- Insulating body of one supply terminal, up to 460 V. A transformer has 18, so 10,800 are needed a year.
- Datum: where the wire's and screw's axes cross; x right, y back, z up, in mm.
- Carrier: earthed steel strip 2 thick, front face at y = 11.5, top edge at z = −4. Each pole has a window 4.3 wide, centred on x = −2.8, from z = −18.2 to −14.8. Poles drop on from above, 8 apart; a plate closes each row's right end.
- Cage: 6.2 wide, 6 deep, from z = −3.1 to 5.6, rising 4.
- Bar: 3.8 x 1.2, passing through the cage at z = 2 to 3.2, then down to z = −14.1 with its back at y = 5.2.
- Screw: M3 x 8 standing on the bar, head 5.6 x 2.4. It must stay captive.
- Supply wire: up to 4 mm², ferrules allowed, entering from the front; 60 N pull.
- A separate cover closes the bar's lower end.
- Live parts to earth or other phases: 5.5 through air, 6.3 along surfaces.

Poles 8 mm apart leave no room for two full side walls each. This housing has one, 1.6 mm thick, and every pocket opens to the right, where the next pole or the end plate shuts it. One core can therefore form all the pockets, with slides only for the wire entry and the screwdriver's hole. PA6 V0 insulates and lets the clip flex; 10,800 a year justify the mould.

The wire entry narrows from 5 x 6.5 mm to 3.7 mm square. That is less than the open cage, so a wire can't catch on its edge. The screw's head lies between a shelf, which takes the screwdriver's push, and a roof with a 4.6 mm hole, too small for the 5.6 mm head.

A 2.1 mm slot straddles the strip. The barb on the rear leg enters the window by 0.9 mm, and its sloped underside rides over the strip's edge. The bar is nominally 11.5 − 5.2 = 6.3 mm from the strip, with no margin along surfaces for its 0.1 mm of play. A tongue and groove key neighbouring poles. The 60 N pull is to be tested.

CAD program (CadQuery, mm):

```python
"""Terminal housing."""

from math import radians, tan
import cadquery as cq

DRAFT = 0.5
STRIP_T = 2
CATCH_W, CATCH_H, CATCH_DROP, BARB, PLAY = 4, 3, 11, 1, 0.1
POLE_W, POLE_WALL, POLE_FRONT, POLE_SEAT, POLE_UP, POLE_DOWN = 8, 1.6, 5.5, 11.5, 15, 17
POLE_CREST, POLE_EDGE, ENTRY, THROAT = 5, 1.2, (5, 6.5), 3.7
SEAM_DROP = 5
SEAM_ANGLE = 22
COVER_BACK = 9
CLIP_T, RIM, TONGUE, TONGUE_L, TONGUE_Y, LAP, DRIVER_HOLE = 3, 1.2, 0.8, 12.5, 6.2, 3, 4.6
HOOK_T, HOOK_Y, HOOK_L, HOOK_BARB = 0.9, 1, 1.5, 0.6  # the cover's catch
OPEN_X = (POLE_W - POLE_WALL) / 2
SHUT_X = OPEN_X - POLE_W
PARTING_X = SHUT_X + TONGUE + PLAY
CLIP_Y = POLE_SEAT + STRIP_T + PLAY
POLE_RISE = 4  # wire entry above the strip's edge
POLE_SCREW = (3, 8, 5.6, 2.4)
CAGE_LIFT = 4
BAR_T = 1.2
BAR_Y = 4.6
FORK_DROP = 13.5
CAGE_L = 6
CAGE_T = 1
BAR_TOP, CAGE_FLOOR = CAGE_LIFT / 2 + BAR_T, -CAGE_LIFT / 2 - PLAY


def seam(y, below=0):
    """A point (y, z) on the slanted joint between a terminal's housing and its cover."""
    return y, -SEAM_DROP - (y + POLE_FRONT) * tan(radians(SEAM_ANGLE)) - below


def housing_outline():
    """Seen from the side; the clip at its back straddles the carrier strip."""
    back, tip = CLIP_Y + CLIP_T, -POLE_RISE - CATCH_DROP - CATCH_H
    return [seam(-POLE_FRONT), seam(POLE_SEAT), (POLE_SEAT, -POLE_RISE), (CLIP_Y, -POLE_RISE), (CLIP_Y, tip),
            (back - RIM, tip), (back, -2 * POLE_RISE), (back, 0), (POLE_CREST, POLE_UP),
            (POLE_EDGE - POLE_FRONT, POLE_UP), (-POLE_FRONT, POLE_UP - POLE_EDGE)]


def across(outline, start, end, taper=0):
    """An outline (y, z) extruded across a pole."""
    length = end - start
    if not taper:
        return cq.Workplane("YZ", origin=(start, 0, 0)).polyline(outline).close().extrude(length)
    # Lofted, so that the drafted corners stay sharp
    profile = cq.Wire.makePolygon([cq.Vector(start, y, z) for y, z in outline], close=True)
    drafted = profile.offset2D(-length * tan(radians(taper)), "intersection")[0]
    return cq.Workplane(obj=cq.Solid.makeLoft([profile, drafted.moved(cq.Location((length, 0, 0)))]))


def tongue(x):
    return cq.Workplane("XY", origin=(x, TONGUE_Y, BAR_TOP + RIM)).rect(2 * TONGUE, RIM).extrude(-TONGUE_L)


def clamp_room():
    """Room for cage and bar; the screw's head is shut in between the roof and a shelf that takes the screwdriver's push."""
    width, head = CAGE_L + 2 * PLAY, BAR_TOP + POLE_SCREW[1]
    bar_front, bar_back = BAR_Y - BAR_T / 2 - PLAY, BAR_Y + BAR_T / 2 + PLAY
    cage, shank, screw_head = width / 2, POLE_SCREW[0] / 2 + PLAY, POLE_SCREW[2] / 2 + PLAY
    floor, shelf, top = CAGE_FLOOR - CAGE_T, head - RIM, head + POLE_SCREW[3] + 2 * PLAY
    return across([(-cage, floor), (cage, floor), (cage, BAR_T), (bar_front, BAR_T), (bar_front, -FORK_DROP),
                   (bar_back, -FORK_DROP), (bar_back, BAR_TOP + PLAY), (cage, BAR_TOP + PLAY), (cage, shelf),
                   (shank, shelf), (shank, head - PLAY), (screw_head, head - PLAY), (screw_head, top),
                   (-screw_head, top), (-screw_head, head - PLAY), (-shank, head - PLAY), (-shank, shelf),
                   (-cage, shelf)], -OPEN_X, OPEN_X, -DRAFT)


def funnel():
    """The wire entry narrows to less than the open cage."""
    inner = CAGE_L / 2 + PLAY
    return (cq.Workplane("XZ", origin=(0, -inner, 0)).rect(THROAT, THROAT)
            .workplane(offset=POLE_FRONT - inner).rect(*ENTRY)
            .loft())


catch, hook, hook_end = -POLE_RISE - CATCH_DROP, -SEAM_DROP - HOOK_T - 2 * PLAY, HOOK_Y + HOOK_L + 2 * PLAY
near, far, seat = CAGE_L / 2 + POLE_WALL, TONGUE_Y + TONGUE, POLE_SEAT - POLE_WALL
neck, step, roof = CLIP_T - POLE_RISE, BAR_TOP + POLE_WALL, POLE_UP - 2 * RIM

# this groove slides down over the neighbour's tongue
groove = (cq.Workplane("YZ", origin=(SHUT_X, TONGUE_Y, 0))
          .rect(RIM + 2 * PLAY, 2 * POLE_DOWN).extrude(PARTING_X - SHUT_X))
housing = (across(housing_outline(), SHUT_X, PARTING_X).cut(groove)
           .union(across(housing_outline(), PARTING_X, OPEN_X, DRAFT))
           .union(tongue(OPEN_X)))

# Barb for the strip, and a fin that laps the cover's seam
housing = housing.union(
    across([(CLIP_Y + PLAY, catch), (CLIP_Y - BARB, catch), (CLIP_Y - BARB, catch - BARB / 2), (CLIP_Y + PLAY, catch - CATCH_H)],
           SHUT_X, SHUT_X + CATCH_W))
housing = housing.union(
    across([seam(0, -RIM), seam(0, LAP), seam(COVER_BACK, LAP), seam(COVER_BACK, -RIM)], PARTING_X, -OPEN_X))

# Hollow back, slot for the cover's hook, and the screwdriver's hole
housing = housing.cut(
    across([seam(far, -POLE_WALL), seam(seat, -POLE_WALL), (seat, neck), (CLIP_Y + RIM, neck),
            (near, roof), (near, step), (far, step)], -OPEN_X, OPEN_X, -DRAFT))
housing = housing.cut(
    across([(-POLE_FRONT, -SEAM_DROP), seam(-HOOK_Y, RIM), (-HOOK_Y, hook), (HOOK_Y - PLAY, hook),
            (HOOK_Y - PLAY, hook - HOOK_BARB), (hook_end, hook - HOOK_BARB), (hook_end, HOOK_BARB - SEAM_DROP)],
           -OPEN_X, OPEN_X, -DRAFT))
housing = housing.cut(
    cq.Workplane("XY", origin=(0, 0, POLE_UP)).circle(DRIVER_HOLE / 2).extrude(-POLE_WALL))
housing = housing.cut(clamp_room()).cut(funnel())

result = housing
```
